The tool fork of a mower swings on two steel pins, one in each arm. I need the bearing that goes between arm and pin.

The pin measures 19.95 mm and stands still. The arm is 8 mm steel plate with a rounded nose of 26 mm radius about the pin, and its hole will be bored to suit your part. Flat washers run against the arm's side, so nothing may stand proud of the plate.

The arm swings through 45 degrees in about five seconds, a few hundred times a day, among dust and wet grass. Ordinary lifts put some 2.5 kN on each bearing. With the cylinder at relief pressure it can be 7.9 kN. Owners will replace it themselves with a vice and a drift. Two per machine, 600 a year.

Slow swinging under high load, in dirt, suits a plain bronze bush better than rollers. Phosphor bronze also wears before the pin does, and it is the cheaper piece to change.

It must be greased, though, or it wears fast and can seize on the pin. With a plain pin, nothing would bring grease to it once the pin is in. I therefore ask the pin's designer for an M6 grease nipple in its outer end and a 3 mm drilling, 11 mm in along the axis and then out to the middle of the bush, opening on the side that carries least. The nipple goes in after the pin is tightened, because it covers the slot that the pin is held by.

From the drilling, a groove round the middle of the bore takes the grease on. It is 1.3 mm wide and 1 mm deep, half the wall. In a plain bore the grease would leave by the nearest edge, 4 mm away, and little would reach the loaded side.

It is 8 mm long, flush with the plate. Less the 0.5 mm chamfers and the groove, 5.7 mm carries load: 7.9 kN / (20 × 5.7) = 69 MPa at relief pressure and 22 MPa in ordinary lifts. The first is high for bronze but rare.

The wall is 2 mm, which leaves 14 mm of steel round the hole in the arm's nose. The outside is 24.05 mm for a 24 mm hole, so it presses in with 0.05. The bore is turned to 20.05. Even if the press closes it by the full 0.05, the pin keeps 0.05 of play. At this size it is a quick job from bar on the lathe.

The model, in build123d:

```python
"""Pivot bush."""

import math
from build123d import *

LEAD_IN = 0.5
FORK_T = 8
BUSH_D = 24
GROOVE_W, GROOVE_DEPTH = 1.3, 1  # takes grease from the pin's drilling round the bore
BUSH_STEPS = [(BUSH_D + 0.05, FORK_T)]
BUSH_BORE = [(20.05, (FORK_T - GROOVE_W) / 2), (20.05 + 2 * GROOVE_DEPTH, (FORK_T + GROOVE_W) / 2), (20.05, FORK_T)]


def outline(points, r=0):
    """A polygon that faces +z, with its corners rounded."""
    if sum(a[0] * b[1] - a[1] * b[0] for a, b in zip(points, points[1:] + points[:1])) < 0:
        points = points[::-1]
    face = Face(Wire.make_polygon(points))
    return face.fillet_2d(r, face.vertices()) if r else face


def contour(steps, way=1):
    """Points (r, z) along steps (diameter, end), with a lead-in on each outer corner but those of narrow grooves; way is -1 in a bore."""
    points, start = [], 0
    for k, (d, end) in enumerate(steps):
        for z, other, inward in ((start, k - 1, 1), (end, k + 1, -1)):
            drop = way * (d - steps[other][0]) / 2 if 0 <= other < len(steps) else 9
            groove = 0 < other < len(steps) - 1 and steps[other][1] - steps[other - 1][1] < 1.5
            lead = 0 if drop <= 0 or groove else LEAD_IN if drop > 2 * LEAD_IN else drop
            points += [(d / 2 - way * lead, z), (d / 2, z + inward * (1 if 0 < lead < 0.1 else lead))][::inward]  # a press seat begins with a taper
        start = end
    return [p for p, before in zip(points, [(0, -1)] + points) if math.dist(p, before) > 1e-6]


def revolved(points, plane=Plane.XZ):
    with BuildPart() as part:
        with BuildSketch(plane):
            add(outline(points))
        revolve(axis=Axis(plane.origin, plane.y_dir))
    return part.part


steps = BUSH_STEPS
bore = BUSH_BORE

result = revolved(contour(steps) + (contour(bore, -1)[::-1] if bore else [(0, steps[-1][1]), (0, 0)]))
```
